- Carries current from a cell's positive pip to a driver board, to which it is soldered.
- Datum: the board's face; heights are toward the cell.
- Pip: at most 5.5 mm wide and at least 1 mm high.
- An insulating washer with a 7 mm hole lies in front, its outer face at 4.3 mm. The tip must stay below that face, so that a reversed cell's flat end cannot touch it, yet every pip must reach it.
- A grounded brass ring, 12 mm bore and 3 mm high, surrounds it on the board.
- Spring force up to 8 N; about 1 A; damp air; cells changed often.
- 100,000 a year.

The tip may lie anywhere from 3.3 to 4.3 mm high: lower and a short pip misses it, higher and a reversed cell touches. At 3.8 mm it has 0.5 mm in hand both ways.

A stepped pin does this. The 4 mm shank leaves 1.5 mm all round in the washer's hole. The foot, 5.5 mm across and 1 mm thick, gives the solder a wider base and stays 3.25 mm from the grounded ring.

The material is brass C260, which is ductile enough to head cold. One blow upsets the foot from 4 mm wire. The foot's 24 mm³ takes only 1.9 mm of wire, well short of the length that would buckle. Heading wastes no chips, which suits a part this small and plain.

Edges are rounded to 0.3 mm, so cells slide on without scraping. Tumbling and 3 µm of nickel keep the face clean in damp air and easy to solder.

CAD program (CadQuery, mm):

```python
"""Positive contact. Meets the pip of an IEC LR6 (AA) or button-top 14500 cell, and keeps its shoulder off the contact ring."""

import cadquery as cq

edge = 0.3
contact_d, contact_h, contact_foot_d, contact_foot_h = 4, 3.8, 5.5, 1

contact = (
    cq.Workplane("XY")
    .circle(contact_foot_d / 2)
    .extrude(contact_foot_h)
    .faces(">Z")
    .workplane()
    .circle(contact_d / 2)
    .extrude(contact_h - contact_foot_h)
    .edges("%CIRCLE")
    .fillet(edge)
)

result = contact
```
